Air at 0.5 bar pushes at least 3 L/min of water-based cleaner out of a closed tank to a washing brush, and a tube must bring it up from near the bottom, 3,000 a year. It hangs from an M10 x 1 hole, 14 mm deep, whose mouth lies 12 mm inside a neck of 36 mm bore and 35 mm length; the neck's end face is centred 147 mm in front of the tank's axis, 663 mm above the floor, and leans 19 degrees forward, so its axis runs down towards the middle of the tank. A 28 mm dip tube hangs on the tank's axis, the intake must be 166 mm above the floor so that 10 L and the sludge stay behind, and the tube goes in through the neck.

A straight tube from the leaning neck would run into the dip tube about 290 mm above the floor. This one follows the neck's axis to a point 110 mm below its end face, then bends 19 degrees and hangs vertically, 92 mm clear of the dip tube. With its single slight bend, the 10 mm tube still passes through the 36 mm neck.

It is cut from 304 stainless tube, because its lower part stands in cleaner most of the time and can't be seen inside the tank. One bend of 30 mm radius and a thread are all the work.

The wall is 2 mm because the M10 x 1 thread is cut into it: about 1.4 mm remains under the thread, where a 1 mm wall would keep only 0.4 mm. The 6 mm bore carries 3 L/min at 50,000 / 28.3 = 1,770 mm/s. I estimate that friction takes about 0.04 bar of the 0.5 available.

The part in FreeCAD (millimetres):

```python
"""Pickup tube, drawn from the centre of the neck's end face: z points up and out along the neck's leaning axis, and -y to the front.

TANK_TOP and DRAW_Z are heights above the floor; AT_HEAD places the neck on the tank.
"""

import FreeCAD as App
import Part
from FreeCAD import Vector
from math import cos, radians, sin, tan

TANK_TOP = 656
CROWN = 420
DRAW_Z = 166  # the intake's height above the floor: 10 litres and the sludge stay in the tank
NECK_OUT = 32
LEAN = 19
SPIGOT = [(34.6, -12), (35.8, -10.5), (35.8, 0), (42.5, 0), (42.5, 3)]
PICKUP_D, PICKUP_WALL, PICKUP_THREAD, PICKUP_KNEE = 10, 2, 12, 110
AT_HEAD = App.Placement(Vector(0, 0, TANK_TOP - CROWN), App.Rotation(Vector(1, 0, 0), LEAN)) * App.Placement(
    Vector(0, 0, CROWN + NECK_OUT), App.Rotation()
)


def pickup_path(start, radius):
    drop = AT_HEAD.multVec(Vector(0, 0, -PICKUP_KNEE)).z - DRAW_Z
    end = Vector(0, -drop * sin(radians(LEAN)), -PICKUP_KNEE - drop * cos(radians(LEAN)))

    # the knee's arc turns by LEAN about a centre on the -y side
    centre = Vector(0, -radius, -PICKUP_KNEE + radius * tan(radians(LEAN / 2)))
    a, b, c = [
        centre + Vector(0, radius * cos(radians(t)), -radius * sin(radians(t)))
        for t in (0, LEAN / 2, LEAN)
    ]
    return Part.Wire([
        Part.LineSegment(start, a).toShape(),
        Part.Arc(a, b, c).toShape(),
        Part.LineSegment(c, end).toShape(),
    ])


start = Vector(0, 0, SPIGOT[0][1] + PICKUP_THREAD)
path = pickup_path(start, 30)
d = PICKUP_D
wall = PICKUP_WALL


def sweep_circle(radius):
    profile = Part.Wire([Part.makeCircle(radius, start)])
    return path.makePipeShell([profile], True, False)


result = sweep_circle(d / 2).cut(sweep_circle(d / 2 - wall))
Part.show(result)
```
